Five finger joints of a robot hand need a wheel that turns the pull of two wires into torque; five pieces a year.

The wheel sits on a 3.99 mm shaft between two bearings whose inner faces are 12 mm apart. The wires are 0.9 mm rope and must run at 7 mm radius, at mid-width. They come from below, one in front of the axis and one behind it. Each ends in a swaged 3 mm ball, which has to be hooked in and taken out with the joint assembled. The joint turns 30° at most. The taut wire pulls with up to 116 N and the torque reaches 0.61 N·m.

The driven link is a plate about 4 mm thick that starts 1.6 mm left of mid-width. It has a 5.5 mm bore, to be centred by your part, and a hole for a 1.5 mm spring pin 4.3 mm from the axis, in front of it and within 10° of level at mid-travel. An M1.6 set screw in the link, 3.6 mm left of mid-width and opposite the pin, has to reach the shaft.

On the right, four of the joints have a coupler that starts 2 mm from mid-width and comes within 3 mm of the axis. The fifth has a second plate there, 3.8 to 5.8 mm from mid-width, with a 5.5 mm bore to be centred too.

Almost everything here is round, so I turn it from 6061-T6 bar in one piece: a 3.2 mm wide wheel on an 11.9 mm long hub. The hub fills the room between the bearings with 0.1 mm of play and keeps link and wheel in place along the shaft. At 5.48 mm it also centres the link and the fifth joint's second plate, and clears the coupler by 0.26 mm.

The wheel is 16.4 mm across, so its rim stands 1.2 mm over the wire's middle. The groove is 1 mm wide with a round floor.

Two 3.1 mm notches are milled in from the rim, 25° either side of the top. A ball drops in from outside, and its own wire pulls it under the notch's wall. It sits at 7.36 mm radius, so the rope leaves it straight and meets the groove without bending over an edge.

The pin hole lies at 4.3 mm; the pin carries 0.61/0.0043 = 142 N. A 2 mm hole in the hub lets the set screw through.

The model, in FreeCAD:

```python
"""Pulley. Its axis is x, with mid-width at 0 and left at -x; y points to the back and z to the top."""

import math
import FreeCAD as App
import Part
from FreeCAD import Vector

LEAD_IN = 0.3
GAP = 6
SHAFT_D = 4
WIRE_D = 0.9
WIRE_R = 7
PULLEY_W, RIM, GROOVE_W = 3.2, 1.2, 1  # the rim stands so far over the wire's middle
POCKET_D = 3.1
POCKET_ANGLE = 25
ROPE_RUN = 18  # degrees from the ball to where its wire meets the groove's floor: the wire leaves the ball straight and passes over the notch's edge
SPIGOT_D, SPIGOT_FIT, SPIGOT_BREAK, END_PLAY = 5.5, 0.02, 0.15, 0.1  # a pulley's hub centres its link and fills the room between the bearings' inner rings
SET_HOLE = 2
SET_ANGLE = 90
PIN_D = 1.5
PIN_R = 4.3
PIN_ANGLE = -90
LINK_T = 4
LINK_X1 = -PULLEY_W / 2
LINK_X = LINK_X1 - LINK_T / 2
HUB_END = GAP - END_PLAY / 2
X_AXIS = Vector(1, 0, 0)


def polar(r, angle):
    """(y, z) at that angle from +z toward the back."""
    return r * math.sin(math.radians(angle)), r * math.cos(math.radians(angle))


def section_point(r, x):
    """A point of a section to revolve about X; the section lies at a notch, so the seams are cut away."""
    return Vector(x, *polar(r, POCKET_ANGLE))


def turned(edges):
    """The solid of a closed section revolved about X."""
    return Part.Face(Part.Wire(edges)).revolve(Vector(0, 0, 0), X_AXIS, 360)


def wheel_profile(r, width):
    """The left half of the rim of a wheel on which the wire runs at the radius r."""
    return [(r + RIM - LEAD_IN, -width / 2), (r + RIM, LEAD_IN - width / 2)]


def wire_groove(r):
    """A round-bottomed groove."""
    middle = r - WIRE_D / 2 + GROOVE_W / 2
    top = r + 2 * RIM
    start = section_point(middle, -GROOVE_W / 2)
    end = section_point(middle, GROOVE_W / 2)
    floor = Part.Arc(start, section_point(middle - GROOVE_W / 2, 0), end).toShape()
    sides = Part.makePolygon([end, section_point(top, GROOVE_W / 2), section_point(top, -GROOVE_W / 2), start])
    return turned([floor] + sides.Edges)


def pocket_r(r):
    """The radius of a ball's place: it lies on the tangent to the wire's circle."""
    return r / math.cos(math.radians(ROPE_RUN))


def pockets(r):
    return [polar(pocket_r(r), side * POCKET_ANGLE) for side in (-1, 1)]


def notches(r):
    """Both open toward +z, which leans each away from its wire's pull."""
    solids = []
    x, half = -PULLEY_W, POCKET_D / 2
    for y, z in pockets(r):
        start, end = Vector(x, y - half, z), Vector(x, y + half, z)
        floor = Part.Arc(start, Vector(x, y, z - half), end).toShape()
        sides = Part.makePolygon([end, Vector(x, y + half, z + POCKET_D), Vector(x, y - half, z + POCKET_D), start])
        solids.append(Part.Face(Part.Wire([floor] + sides.Edges)).extrude(X_AXIS * (2 * PULLEY_W)))
    return solids


def hub_profile(end):
    """From the reamed bore over the hub's left end to the wheel's face."""
    r = (SPIGOT_D - SPIGOT_FIT) / 2
    return [(SHAFT_D / 2, end + LEAD_IN), (SHAFT_D / 2 + LEAD_IN, end),
            (r - SPIGOT_BREAK, end), (r, end + SPIGOT_BREAK), (r, -PULLEY_W / 2)]


left = hub_profile(-HUB_END) + wheel_profile(WIRE_R, PULLEY_W)
right = [(r, -x) for r, x in reversed(left)]
points = [section_point(r, x) for r, x in left + right]
part = turned(Part.makePolygon(points + points[:1]).Edges)
part = part.cut(wire_groove(WIRE_R))
for notch in notches(WIRE_R):
    part = part.cut(notch)

pin_hole = Part.makeCylinder(PIN_D / 2, PULLEY_W, Vector(-PULLEY_W / 2, *polar(PIN_R, PIN_ANGLE)), X_AXIS)
part = part.cut(pin_hole)

set_hole = Part.makeCylinder(SET_HOLE / 2, SPIGOT_D / 2, Vector(LINK_X, 0, 0), Vector(0, *polar(1, SET_ANGLE)))
part = part.cut(set_hole)

result = part
Part.show(result)
```
